The electronics of a spraying drone sit between two level plates 46 mm apart, and this part closes one side of that space against mist and splashes; 100 are needed a year, two for each aircraft. Measured from the wall's mid-length, each plate has two slots, 12.3 mm long and 3.3 mm wide, centred 22 mm to either side; the lower plate is 3 mm thick, the upper one is 2 mm thick and goes on last, and arm clamps leave 161 mm between them for the wall's length. It carries no structural load, stands in sun and disinfectant mist, and must lift out by hand once the upper plate is off.

The wall only has to stop splashes and stay put, so it is a flat piece of 3 mm ASA sheet, which stands sunlight, laser cut in one pass.

The body is 160 × 45.6 mm. It stands on the lower plate, ends 0.4 mm below the upper one and leaves about 0.5 mm to the clamp at each end. Two tabs, 12 mm wide, stand out 2.2 mm at the top and two at the bottom. They drop into the slots with 0.15 mm a side, and the upper plate traps them, so the wall needs no screws. The ends of the upper and lower tabs are 50 mm apart. With the wall standing on the lower plate, they lie 0.2 mm below the upper plate's top and 0.8 mm short of the lower plate's outside, so nothing stands proud. The 0.4 mm above the body is for the upper plate's sake. A body exactly as high as the gap has no play: cut 0.2 mm over size, it holds the upper plate off its seats. This one, cut as much over size, still has 0.2 mm to spare.

The outline is symmetrical both ways, so it can't be fitted the wrong way round. It is a splash guard and not a seal: the slots keep their small gaps, and so does the top edge.

CAD program (CadQuery, mm):

```python
"""Deck wall."""

import cadquery as cq

CLEAR = {3: 3.4, 4: 4.5, 5: 5.5, 6: 6.6}
DECK_GAP = 46
WALL_L = 160
WALL_PLAY = 0.4  # in height, so that the upper plate reaches its seats
WALL_T = 3
TAB_AT = 22
TAB_L = 12
TAB_H = 2  # beyond the gap's height, at each end
WHIP_AT = (-55, 10)
QS8_AT = 25
QS8 = (27, 14)
QS8_SCREWS = 19


def holes(d, spots):
    return cq.Workplane("XY").pushPoints(spots).circle(d / 2).extrude(WALL_T)


sockets = False
whip = False

wall = cq.Workplane("XY").rect(WALL_L, DECK_GAP - WALL_PLAY).extrude(WALL_T)
tabs = (
    cq.Workplane("XY")
    .pushPoints([(TAB_AT, 0), (-TAB_AT, 0)])
    .rect(TAB_L, DECK_GAP + 2 * TAB_H)
    .extrude(WALL_T)
)
wall = wall.union(tabs)

if sockets:
    for x in (QS8_AT, -QS8_AT):
        opening = (
            cq.Workplane("XY")
            .center(x, 0)
            .rect(QS8[0] + 0.4, QS8[1] + 0.4)
            .extrude(WALL_T)
        )
        wall = wall.cut(opening)
        wall = wall.cut(holes(CLEAR[3], [(x - QS8_SCREWS, 0), (x + QS8_SCREWS, 0)]))
if whip:
    wall = wall.cut(holes(CLEAR[6], [WHIP_AT]))

result = wall
```
